Design the car-side half of a 48 mm mecanum wheel for an indoor robot car; 10,000 a year. Datum: wheel middle plane and axle, z toward the car.

- Nine roller axes lie 19.3 mm from the axle, the first on +x, rising in z at 45°, counterclockwise seen from +z. Rollers are 20.2 long and 9.4 across, on steel pins 1.5 x 24. You hold one end of each pin, and the rollers must stay in line while the outer half goes on.
- The outer half meets you at z = 0. It has 2.5 mm through holes at radius 10, at 0, 120 and 240°, free to z = -6. Three 2.2 mm screws pass from your side at radius 7.8, at 60, 180 and 300°.
- The motor shaft, 5.4 across with flats 3.7 apart, starts at z = 12.6; its bearing starts at 20.8. A 2.2 mm screw enters its tip from outside.

Loads: 3.6 N, 0.078 N m. Beyond radius 11, stay below z = 16.

Nine angled seats and a keyed bore in one piece, 10,000 times a year, call for moulding; ABS is tough and holds size. The roller recesses and pin pockets all open toward the middle plane. So the mould needs no side cores, and the rollers drop in along the axle.

Each lobe faces its roller 10.35 mm from the roller's middle, 0.25 clear of the end. The pockets are 1.42 wide and pinch the 1.5 mm pins, which keeps the rollers in line until the wheel is closed. The lobes' tips reach radius 23.35, 0.65 short of the floor.

Three tapered dowels, 2.35 mm at the root and 4 long, centre and clock the outer half.

The sleeve is 8.4 across at its end and its bore 0.06 under the shaft's size, a light press. It ends at z = 20.2, 0.6 short of the bearing. A 1.6 mm floor at the shaft's tip takes the screw's head. Three ribs tie the sleeve to the drum.

CAD program (build123d, mm):

```python
"""Inner half A."""

import math
from functools import cache
from build123d import *

UP = (Align.CENTER, Align.CENTER, Align.MIN)
DOWN = (Align.CENTER, Align.CENTER, Align.MAX)
WHEEL_D = 48
TRACK = 112
ROLLERS = 9
ROLLER_ANGLE = 45
ROLLER_ORBIT = 19.3  # roller axes from the axle
ROLLER_D = WHEEL_D - 2 * ROLLER_ORBIT
CORE_L = 20.2  # its ends stand proud of the tread as thrust faces
PIN_D, PIN_L, PIN_CHAMFER = 1.5, 24, 0.2
LOBE_FACE = CORE_L / 2 + 0.25  # along the roller, from its middle
LOBE_R, LOBE_TIP = 3.5, 18.3  # its round tip, and that tip's centre along the roller's radius: it stays 0.6 off the floor
LOBE_ROOT_R, LOBE_ROOT = 4.3, 12.5
LOBE_Y, LOBE_Z = 7.7, 7.5  # LOBE_Z: the widest line of lobes and rim
LOBE_BLEND = 2
SCOOP_R = ROLLER_D / 2 + 0.55  # clears a tread that has taken up the play of core and pin
POCKET_GRIP, POCKET_PLAY = 0.08, 0.03  # the inner half's pockets pinch the pins, and hold the rollers in line while the outer half goes on
POCKET_LEAD, POCKET_R = 0.35, 0.5  # lead-in at the mouth, and corner radius
RIM_R, RIM_ROUND = 14.3, 4.9  # the rim is a ring of round section
DISH_R = 14.8
CUP_R, CUP_Z = 11.9, 10.4  # the dish ends here
DRUM_R = 13.6
GROOVE_R, GROOVE_Z = 16, 9.2  # cores the side plate out from behind
WEB_T = 1.5
DOWELS, DOWEL_R, DOWEL_HOLE, DOWEL_PLAY, DOWEL_H = 3, 10, 2.5, 0.15, 4  # they centre and clock the halves before the pins enter
CAP_HOLE = 5.4
WHEEL_SCREW_R, WHEEL_SCREWS = 7.8, 3
SLEEVE_D, SLEEVE_FLOOR, SLEEVE_GRIP, WELL_D = 8.4, 1.6, 0.06, 5.2  # a light press on the motor's shaft
TAPPER_CLEAR = 2.4
MOTOR_X = 25  # the gearbox's middle plane
GEARBOX_T = 18.8
SHAFT_D, SHAFT_FLAT, SHAFT_OUT = 5.4, 3.7, 9
SHAFT_TIP = TRACK / 2 - (MOTOR_X + GEARBOX_T / 2 + SHAFT_OUT)  # from the wheel's middle plane
SLEEVE_END = SHAFT_TIP + 7.6


def slant(angle):
    return math.cos(math.radians(angle)), math.sin(math.radians(angle))


ROLLER_PLANE = Plane((ROLLER_ORBIT, 0, 0), x_dir=(1, 0, 0), z_dir=(0, *slant(ROLLER_ANGLE)))
WHEEL_SCREWS_AT = PolarLocations(WHEEL_SCREW_R, WHEEL_SCREWS, start_angle=60).local_locations
DOWELS_AT = PolarLocations(DOWEL_R, DOWELS).local_locations


@cache
def roller_room():
    """What one roller needs of a side plate; it is open toward the middle plane."""
    with BuildPart() as room:
        with BuildSketch(ROLLER_PLANE.offset(LOBE_FACE)):
            with BuildLine():
                CenterArc((0, 0), SCOOP_R, 180, 90)
                Polyline((0, -SCOOP_R), (8, -SCOOP_R), (8, 8), (-SCOOP_R - 4, 8), (-SCOOP_R, 0))
            make_face()
        extrude(amount=-LOBE_FACE - 2)
    return room.part


@cache
def pin_pocket(inner):
    """The seat of a pin's end. Its roof lies on the pin, its floor on the pin's end, and its wall, which runs along the axle, on the pin's chamfer."""
    width = PIN_D - POCKET_GRIP if inner else PIN_D + 2 * POCKET_PLAY
    roof, wall = PIN_D / 2 + POCKET_PLAY, (PIN_L + PIN_D) / 2 - PIN_CHAMFER + POCKET_PLAY
    with BuildPart() as pocket:
        for along, flare, draft in ((PIN_L / 2 + POCKET_PLAY, 0, 0), (LOBE_FACE + POCKET_LEAD, 0, 0.04), (LOBE_FACE - 0.1, POCKET_LEAD + 0.1, 0.04)):
            with BuildSketch(ROLLER_PLANE.offset(along)):
                with Locations((0, -roof)):
                    RectangleRounded(width + 2 * flare, roof + wall - along + flare + draft, POCKET_R + flare, align=(Align.CENTER, Align.MIN))
        loft(ruled=True)
    return pocket.part


@cache
def side_plate():
    """The dished rim with its nine lobes, on half of the drum."""
    flank = math.degrees(math.atan2(LOBE_ROOT_R - LOBE_R, LOBE_TIP - LOBE_ROOT))
    with BuildPart() as lobe:
        with BuildSketch(Plane((LOBE_TIP, LOBE_Y, LOBE_Z), x_dir=(1, 0, 0), z_dir=(0, 0, 1))):
            with BuildLine():
                tip = CenterArc((0, 0), LOBE_R, 0, 90 - flank)
                Polyline(tip @ 1, (LOBE_ROOT - LOBE_TIP, LOBE_ROOT_R), (LOBE_ROOT - LOBE_TIP, 0), tip @ 0)
            make_face()
        revolve(axis=Axis((0, LOBE_Y, LOBE_Z), (1, 0, 0)))
    with BuildPart() as plate:
        with Locations((0, 0, LOBE_Z)):
            Torus(RIM_R, RIM_ROUND, rotation=(0, 0, 3))
        with PolarLocations(0, ROLLERS):
            add(lobe.part)
        fillet([e for e in plate.edges() if e.geom_type == GeomType.BSPLINE], LOBE_BLEND)
        with BuildSketch(Plane.XZ):
            top, lip = LOBE_Z + RIM_ROUND + 0.2, LOBE_Z - LOBE_R + 0.5
            Polygon((0, 0), (WHEEL_D / 2, 0), (WHEEL_D / 2, lip), (GROOVE_R + 0.2, lip), (GROOVE_R, GROOVE_Z - 0.8), (GROOVE_R - 0.8, GROOVE_Z), (CUP_R, GROOVE_Z),
                    (CUP_R + 0.03, CUP_Z), (DISH_R, top), (0, top), align=None)
        revolve(axis=Axis.Z, mode=Mode.SUBTRACT)  # the dish in front, the groove behind
        with PolarLocations(0, ROLLERS):
            add(roller_room(), mode=Mode.SUBTRACT)
        with BuildSketch(Plane.XZ):
            Polygon((CUP_R - 0.2, 0), (DRUM_R - 0.2, 0), (DRUM_R, GROOVE_Z), (CUP_R, GROOVE_Z), align=None)
        revolve(axis=Axis.Z)
    return plate.part


@cache
def make_inner_half_a():
    with BuildPart() as half:
        add(side_plate())
        with PolarLocations(0, ROLLERS):
            add(pin_pocket(inner=True), mode=Mode.SUBTRACT)
        with BuildSketch(Plane.XZ):
            hole, floor = TAPPER_CLEAR / 2, SHAFT_TIP - SLEEVE_FLOOR
            Polygon((CAP_HOLE / 2, 0), (CUP_R + 0.5, 0), (CUP_R + 0.5, WEB_T), (SLEEVE_D / 2 + 0.3, WEB_T), (SLEEVE_D / 2, SLEEVE_END),
                    (hole, SLEEVE_END), (hole, floor), (WELL_D / 2, floor), align=None)
        revolve(axis=Axis.Z)  # the web, and the sleeve with the centre screw's well
        with BuildSketch(Plane.XY.offset(WEB_T)):
            with PolarLocations((SLEEVE_D / 2 + CUP_R) / 2, WHEEL_SCREWS, start_angle=120):
                Rectangle(CUP_R - SLEEVE_D / 2 + 1, 1.3)
        extrude(amount=5, taper=1)
        with BuildSketch(Plane.XY.offset(SHAFT_TIP)):  # TT motor shaft with two flats
            Circle((SHAFT_D - SLEEVE_GRIP) / 2)
            Rectangle(SHAFT_FLAT - SLEEVE_GRIP, SLEEVE_D, mode=Mode.INTERSECT)
        extrude(amount=SLEEVE_END - SHAFT_TIP, mode=Mode.SUBTRACT)
        with Locations((0, 0, SLEEVE_END)):
            Cone(SHAFT_FLAT / 2 - 0.1, SHAFT_D / 2 + 0.45, 1.3, align=DOWN, mode=Mode.SUBTRACT)  # lead-in
        with Locations(*WHEEL_SCREWS_AT):
            Cylinder(TAPPER_CLEAR / 2, WEB_T, align=UP, mode=Mode.SUBTRACT)
        with Locations(*DOWELS_AT):
            Cone((DOWEL_HOLE - DOWEL_PLAY) / 2 - 0.04, (DOWEL_HOLE - DOWEL_PLAY) / 2, DOWEL_H, align=DOWN)
        chamfer(half.edges().filter_by(GeomType.CIRCLE).group_by(Axis.Z)[0], 0.5)
    return half.part


result = make_inner_half_a()
```
